In the base of a robot arm, twelve in-line connectors must be held behind a removable connector plate and draw out with it; 200 sets are needed a year. Take as datum the midpoint of two M4 screws, 14 mm apart in a level line, that come through the plate: the window behind it reaches 99 mm to the left, 17 right, 10 up and 58 down, and a socket 41 mm across and 13 deep sits 10 left and 35 below. The connectors form three bundles, each of two power connectors side by side with two signal connectors (13 x 9 mm) on them: one bundle has power connectors 17 wide and 24 high, two have 14 by 18, all up to 44 long and 0.2 kg together, and a loop clamp with an M5 screw must hold the 25 mm cable bundle 200 mm behind the plate.

The connectors weigh only 0.2 kg. With 1 kg allowed for the cable at the clamp, 200 mm out, a strip of 26 x 3 mm sees (10 x 200 + 2 x 96) / 39 = 56 MPa, where mild steel yields at 235, and sags by about 2 mm. So what matters is getting everything through the window. One piece of 3 mm mild steel, cut by laser and bent once, does it, zinc plated.

The foot is 26 mm wide and tapped M4, so its screws need no loose nuts; only the clamp's M5 screw, in a plain 5.5 mm hole, takes one. The upright's underside lies 13 mm below the screws, which clears the socket by 1.5 mm. The tallest bundle, 33 mm, then ends 46 mm below the datum, inside the window's 58.

A strip 210 mm long carries the clamp's hole at its far end. Between 81 and 111 mm from the plate it widens into a shelf for the connectors, with bays of 34, 28 and 28 mm. Two slots of 4 x 8 mm part the bays, 98 mm in all against the window's 116. Each slot takes the cable ties of both neighbours, 2 x 1.3 mm thick. The upright's corners are rounded to 3 mm.

The part in build123d (millimetres):

```python
"""Harness tray. It is drawn standing on its foot, with the datum as origin, on the plate's rear face.

Seen from in front of the plate, x points right, y down and z to the rear, so the upright lies level in use.
"""

from collections import namedtuple
from build123d import *

X, Y, Z = Vector(1, 0, 0), Vector(0, 1, 0), Vector(0, 0, 1)
PITCH = {2: 0.4, 3: 0.5, 4: 0.7, 5: 0.8, 6: 1, 8: 1.25, 10: 1.5, 12: 1.75, 16: 2}  # ISO coarse
TAP_DRILL = {2: 1.6, 3: 2.5, 4: 3.3, 5: 4.2, 6: 5, 8: 6.8, 10: 8.5, 12: 10.2, 16: 14}
CLEAR = {2: 2.4, 3: 3.4, 4: 4.5, 5: 5.5, 6: 6.6, 8: 9, 10: 11, 12: 14, 16: 18}  # ISO 273, medium; those for 12 and 16 are 0.5 wider
EDGE = 0.5  # lead-in on seats, spigots and shaft ends
Holes = namedtuple("Holes", "face points d depth kind sink", defaults=("drill", None))
Angle = namedtuple("Angle", "wide toe heel screws outline clips slots", defaults=((), ()))
ANGLE_T, ANGLE_CORNER, TIE_SLOT = 3, 3, (4, 8)


def facing(at, normal, x=None):
    """A face through a point. Its own x is the piece's x, or the piece's y where it looks along x."""
    return Plane(origin=at, z_dir=normal, x_dir=x or (Y if abs(normal.X) > 0.9 else X))


def level(z, normal=Z):
    return facing((0, 0, z), normal)


def places(holes, lift=0):
    """Where the screws of a pattern sit, lifted by what they clamp."""
    return [holes.face.location * Pos(*p, lift) for p in holes.points]


InLine = namedtuple("InLine", "wide high length corner grams rating")
IN_LINE = {
    "Heavy connector": InLine(17, 24, 44, 1, 45, "power and brake, 6 contacts, 600 V 45 A"),
    "Light connector": InLine(14, 18, 40, 1, 18, "power and brake, 6 contacts, 600 V 23 A"),
    "Signal connector": InLine(13, 9, 30, 1, 6, "encoder, 8 contacts and screen, 250 V 3 A"),
    "Wrist power connector": InLine(15, 15, 76, 7.5, 34, "M12 power, M-coded, 6 contacts, 630 V 8 A, IP67"),
    "Wrist signal connector": InLine(15, 15, 76, 7.5, 28, "M12 signal, A-coded, 8 contacts and screen, 30 V 2 A, IP67"),
}
TRAY_W = 26
TRAY_L = 210
TRAY_ROW = 96
TRAY_SHELF = 30
HEAVY_BAY, LIGHT_BAY = (2 * IN_LINE[name].wide for name in ("Heavy connector", "Light connector"))
TRAY_SLOTS = [TRAY_W / 2 - k * (LIGHT_BAY + TIE_SLOT[0]) + TIE_SLOT[0] / 2 for k in (1, 2)]
TRAY_SIDE = TRAY_SLOTS[1] - TIE_SLOT[0] / 2 - HEAVY_BAY
TRAY = Angle(
    TRAY_W, 8, 13, Holes(level(0, -Z), [(-7, 0), (7, 0)], 4, ANGLE_T, "tap through"),
    [(TRAY_W / 2, TRAY_L), (-TRAY_W / 2, TRAY_L), *[(x, TRAY_ROW + s * TRAY_SHELF / 2) for x, s in ((-TRAY_W / 2, 1), (TRAY_SIDE, 1), (TRAY_SIDE, -1), (-TRAY_W / 2, -1))]],
    [(-5, TRAY_L - 10)], [(x, TRAY_ROW) for x in TRAY_SLOTS],
)
SUNK_HEAD = (11.2, 3.1)  # ISO 10642 M5: diameter, height


def cutter(h):
    """The room that one hole of a pattern takes, below its face."""
    r, deep = h.d / 2, -h.depth
    if h.kind == "tap":
        core, tip = TAP_DRILL[h.d] / 2, deep - 2 * PITCH[h.d]
        section = [(r, 0), (r, deep), (core, deep), (core, tip), (0, tip - 0.36 * core)]
    elif h.kind == "blind":
        section = [(r, 0), (r, deep), (0, deep - 0.6 * r)]
    elif h.kind == "countersink":
        section = [(SUNK_HEAD[0] / 2, 0), (r, r - SUNK_HEAD[0] / 2), (r, deep), (0, deep)]
    elif h.kind == "seat":
        section = [(r + EDGE, 0), (r, -EDGE), (r, deep), (0, deep)]
    else:
        section = [(r, 0), (r, deep), (0, deep)]
    mouth = [(0, h.sink[1]), (h.sink[0] / 2, h.sink[1]), (h.sink[0] / 2, 0)] if h.sink else [(0, 0)]
    return Solid.revolve(Face(Wire.make_polygon([(a, 0, b) for a, b in mouth + section])), 360, Axis.Z)


def sink(*patterns):
    """Cuts patterns of holes into the piece that is being built."""
    add([cutter(h).moved(place) for h in patterns for place in places(h)], mode=Mode.SUBTRACT)


def clip_holes(angle):
    return Holes(facing((0, angle.heel, 0), Y), [(x, -height) for x, height in angle.clips], CLEAR[5], ANGLE_T)


def upright_outline(angle):
    """The upright of a bent angle, from the end of its bend: (x, height)."""
    with BuildSketch() as outline:
        Polygon((-angle.wide / 2, 2 * ANGLE_T), (angle.wide / 2, 2 * ANGLE_T), *angle.outline, align=None)
        fillet(outline.vertices().filter_by(lambda v: v.Y > 2 * ANGLE_T + 1), ANGLE_CORNER)
        for slot in angle.slots:
            with Locations(slot):
                Rectangle(*TIE_SLOT, mode=Mode.SUBTRACT)
    return outline.sketch


angle = TRAY

bend = 2 * ANGLE_T
with BuildPart() as piece:
    with BuildSketch(Plane.YZ):
        with Locations((angle.heel - bend, bend)):
            Circle(bend)
            Circle(ANGLE_T, mode=Mode.SUBTRACT)
            Rectangle(bend, bend, align=(Align.MIN, Align.MAX), mode=Mode.INTERSECT)
        with Locations((-angle.toe, 0)):
            Rectangle(angle.toe + angle.heel - bend, ANGLE_T, align=Align.MIN)
    extrude(amount=angle.wide / 2, both=True)
    extrude(Plane.XZ.offset(-angle.heel) * upright_outline(angle), ANGLE_T, dir=-Y)
    sink(angle.screws, clip_holes(angle))

result = piece.part
```
